- Job: the panel that covers the palm in a worn hand brace. A cord guide is sewn to it.
- Datum: forearm axis at the wrist; x toward the elbow, y toward the back of the hand, z toward the thumb.
- Outer surface of the palm: y = 11, 2.5, −6, −14.5 and −23.5 at x = −95, −81, −67, −54 and −40. The little-finger edge is at z = −62, −61, −58, −53 and −46 there.
- Rear neighbour: the wrist panel, 2 mm thick, whose front edge lies at x = −45 and is sewn on top of this panel.
- Thumb side: a separate thumb sleeve needs the palm open above z = 20.
- Little-finger edge: a slit for putting the brace on runs here. The back panel's edge is at about y = 22.
- Against skin, dry, worn all day. The cords' pull is carried elsewhere.
- 50 a year, cut to each wearer's measure.

The panel has to follow a palm that rises about 34 mm over its length, and fit a new hand each time. I laser cut it flat from 2 mm laminate of plush on foam: the foam pads the skin, and hook tape holds on the plush.

It runs from x = −94 to −37. The last 8 mm are the seam allowance under the wrist panel. Two full layers at one level would make a ridge, so over the 9 mm before the seam the panel dips by its own thickness, and the outside stays level.

On the thumb side it stops at z = 20, clear of the sleeve. Along the slit its edge lies near y = 12 to 13, which leaves about 9 mm to the back panel, and about 7 mm by the front corner, where the edge reaches y = 15 at x = −86, so the brace can be drawn tight on a slimmer hand before the edges meet.

The front edge runs straight across at x = −94, from z = 20 to −50, through the full 2 mm. The cut that makes the slit edge can't simply run on to there, because the palm's outer surface is already at y = 11. It would shave the skin side: at most about 1.2 mm of the 2 mm would be left, only from about z = −50 to 13, and the corner by the thumb would start about 3 mm late. A laser can't cut that from flat sheet. So over the first 8 mm that cut lies 5 mm higher, clear of the skin side, and the corner by the little finger is cut off at 45°, from z = −50 at the front edge to −58 at x = −86.

The model, in FreeCAD:

```python
"""Brace palm. Its allowance lies under the wrist's panel."""

import math
import FreeCAD as App
import Part
from FreeCAD import Vector

LAMINATE = 2
SEAM_X = -94
LAP = 8
TUCK_RAMP = 9
HAND_ROWS = [
    (-124, 13, 36, -59, 34, 3.6),
    (-110, 12, 39, -61, 35, 3.6),
    (-95, 11, 40, -62, 34, 3.6),
    (-81, 2.5, 39.5, -61, 31.5, 3.4),
    (-67, -6, 38, -58, 31.5, 3.2),
    (-54, -14.5, 35.5, -53, 31.5, 3),
    (-40, -23.5, 34, -46, 31.5, 2.9),
    (-24, -28.2, 32, -37, 31.5, 2.8),
    (-8, -28.2, 29.4, -34, 31.5, 2.6),
    (20, -28.2, 29.4, -34, 31.5, 2.6),
    (110, -28.2, 29.4, -34, 31.5, 2.6),
]
TOP_SEAM = (11, 32)
PALM_LEAN = 1
FRONT_CORNER, FRONT_RISE = (-86, -50), 5  # the little-finger corner is cut off from this z at the front edge back to this x; up to there the slit's cut lies that much higher
THUMB_OPENING = (-45, 20)  # ahead of this x the palm side ends at this z, under the thumb sleeve


def spline(points, start, end):
    """The cubic spline through points at parameters 0, 1, 2..., with the derivatives start and end."""
    last = len(points) - 1
    factors, rests = [0], [start]
    for i in range(1, last):
        f = 1 / (4 - factors[-1])
        rests.append(((points[i + 1] - points[i - 1]) * 3 - rests[-1]) * f)
        factors.append(f)
    slopes = [end] * (last + 1)
    for i in reversed(range(last)):
        slopes[i] = rests[i] - slopes[i + 1] * factors[i]
    poles = [points[0], points[0] + start * (1 / 3)]
    for i in range(1, last):
        poles.append(points[i] * 2 - points[i + 1] + (slopes[i] * 2 + slopes[i + 1]) * (1 / 3))
    poles += [points[-1] - end * (1 / 3), points[-1]]
    curve = Part.BSplineCurve()
    curve.buildFromPolesMultsKnots(poles, [4] + [1] * (last - 1) + [4], [float(k) for k in range(last + 1)], False, 3)
    return curve


def section(x, z0, z1, y0, y1, n, mid):
    """The outline across X at x: z0 to z1 wide at mid, y0 to y1 from palm to back."""
    z, half, edges = (z0 + z1) / 2, (z1 - z0) / 2, []
    for high in (y1 - mid, y0 - mid):
        turns = [k * math.pi / 400 for k in range(401)]
        rise = [math.sin(t) ** (2 / n) if 0 < k < 400 else 0 for k, t in enumerate(turns)]
        fine = [Vector(x, mid + high * r, z - half * math.copysign(abs(math.cos(t)) ** (2 / n), math.cos(t))) for t, r in zip(turns, rise)]
        run = [0]
        for a, b in zip(fine, fine[1:]):
            run.append(run[-1] + (b - a).Length)
        points, i = [fine[0]], 0
        for k in range(1, 12):
            s = run[-1] * k / 12
            while run[i + 1] <= s:
                i += 1
            points.append(fine[i] + (fine[i + 1] - fine[i]) * ((s - run[i]) / (run[i + 1] - run[i])))
        points.append(fine[-1])
        way = Vector(0, math.copysign(run[-1] / 12, high), 0)
        edges.append(spline(points, way, way * -1).toShape())
    return Part.Wire(edges)


def even(rows, step):
    """Rows at even steps, on curves that pass through the given ones and never overshoot them."""
    steps = [math.hypot(b[0] - a[0], max(abs(v - u) for u, v in zip(a[1:5], b[1:5]))) for a, b in zip(rows, rows[1:])]
    rates = [[(v - u) / h for u, v in zip(a, b)] for a, b, h in zip(rows, rows[1:], steps)]
    slopes = [rates[0], *([2 * p * q / (p + q) if p * q > 0 else 0 for p, q in zip(a, b)] for a, b in zip(rates, rates[1:])), rates[-1]]
    out, count = [], round(sum(steps) / step) + 1
    for i in range(count):
        s, k = i * sum(steps) / (count - 1), 0
        while k < len(steps) - 1 and s > steps[k]:
            s, k = s - steps[k], k + 1
        t, h = s / steps[k], steps[k]
        out.append([(1 + 2 * t) * (1 - t) ** 2 * a + t * (1 - t) ** 2 * h * p + t * t * (3 - 2 * t) * b + t * t * (t - 1) * h * q
                    for a, b, p, q in zip(rows[k], rows[k + 1], slopes[k], slopes[k + 1])])
    return out


def inset(row, before, after, wall):
    """The row of the room inside a wall, which is as thick on slopes and in the corners as on the flat."""
    sides = [row[i] + wall * math.hypot(1, (after[i] - before[i]) / (after[0] - before[0])) * (1 if i % 2 else -1) for i in range(1, 5)]
    reach = (row[2] - row[1] + row[4] - row[3]) / 2
    corner = (2 ** (-1 / row[5]) * reach - math.sqrt(2) * wall) / (reach - 2 * wall)
    return (row[0], *sides, -1 / math.log2(corner), row[6])


def insets(rows, wall_at):
    return [inset(r, rows[max(k - 1, 0)], rows[min(k + 1, len(rows) - 1)], wall_at(r[0])) for k, r in enumerate(rows)]


def ease(beyond, width):
    """1 on a ridge, falling smoothly to 0 within width beyond it."""
    return (1 + math.cos(math.pi * min(max(beyond / width, 0), 1))) / 2


def palm_skin(wall=0.0):
    """A smooth solid along X through the hand's rows, whose halves are palm and back. With wall: the room inside it.
    From the thumb opening on, it lies one layer of laminate further in."""
    rows = [(x, z0, z1, y0, y1, n, (y0 + y1) / 2) for x, y0, y1, z0, z1, n in HAND_ROWS[1:-3]]
    rows = even(insets(rows, lambda x: wall), 5)
    rows = insets(rows, lambda x: LAMINATE * ease(THUMB_OPENING[0] - x, TUCK_RAMP))
    return Part.makeLoft([section(*r) for r in rows], True, False, False, 8)


def within(x=(-300, 300), y=(-300, 300), z=(-300, 300)):
    """The block to which a formed panel is trimmed."""
    return Part.makeBox(x[1] - x[0], y[1] - y[0], z[1] - z[0], Vector(x[0], y[0], z[0]))


def panel_block(lean, x, y, top):
    """A block that leans from the top seam."""
    place = App.Placement(Vector(0, *TOP_SEAM), App.Rotation(Vector(1, 0, 0), lean))
    return within(x, y, (-300, top - TOP_SEAM[1])).transformed(place.toMatrix())


block = panel_block(PALM_LEAN, (SEAM_X, THUMB_OPENING[0] + LAP), (-300, 0), THUMB_OPENING[1])
front = panel_block(PALM_LEAN, (SEAM_X, FRONT_CORNER[0]), (-300, FRONT_RISE), THUMB_OPENING[1])  # keeps the front edge at full thickness
block = block.fuse(front).removeSplitter()
corner_place = App.Placement(Vector(SEAM_X, 0, FRONT_CORNER[1]), App.Rotation(Vector(0, 1, 0), 45))
block = block.common(within(z=(0, 300)).transformed(corner_place.toMatrix()))

cloth = palm_skin().common(block).cut(palm_skin(LAMINATE))

result = cloth
Part.show(result)
```
